- Job: joins the two halves of a cabinet door hinge. Pulling it up parts them, with no tools.
- Hinge: two ears, each 1.5 thick and 34 apart inside, with a barrel 33 long between them, whose middle 14 is cut away, which leaves two rings 9.5 long. All bores are 5.3 and vertical.
- Fitting: dropped in from above by hand while someone holds the door. It must stay in by its own weight.
- Room: the door's flange passes 5.8 from the axis; free above and below.
- Load: the upper ear rests on the barrel and carries the door's weight; the door's overhang pushes up to 26 N across the pin. The door turns on it a few times a week.
- Dry indoor air, no oiling.
- 4,500 a year.

A plain headed pin does this, and cold heading makes it from wire with almost no waste. The shank is 5, which leaves 0.3 of play in the bores: enough to drop in by hand, and little enough to keep the door in place. Stress hardly matters, at 26 N on 19.6 mm², or 1.3 MPa, so soft heading steel will do.

The head is 8 across and 2 high, so it can't pass the ear's hole, and it stays 1.8 clear of the door's flange. Its upper edge is rounded for the fingers.

Ears and gap take up 37 of the 48 length. The other 11 stands out below, so a knock that lifts the pin a little doesn't free the lower ear, and a finger can push it up from there. A 0.6 chamfer leads the tip through the four bores, those of the two ears and the two rings. Zinc plating, 8 µm thick, protects it without filling the play.

The model, in FreeCAD:

```python
"""Hinge pin."""

import FreeCAD as App
import Part
from FreeCAD import Vector

PIN_D = 5
PIN_L = 48
PIN_HEAD_D = 8
PIN_HEAD_H = 2
PIN_CHAMFER, PIN_HEAD_R = 0.6, 1.2

shank = Part.makeCylinder(PIN_D / 2, PIN_L, Vector(0, 0, -PIN_L))
head = Part.makeCylinder(PIN_HEAD_D / 2, PIN_HEAD_H)
pin = shank.fuse(head).removeSplitter()

bottom_edge = min(pin.Edges, key=lambda e: e.CenterOfMass.z)
pin = pin.makeChamfer(PIN_CHAMFER, [bottom_edge])
top_edge = max(pin.Edges, key=lambda e: e.CenterOfMass.z)
pin = pin.makeFillet(PIN_HEAD_R, [top_edge])

result = pin
Part.show(result)
```
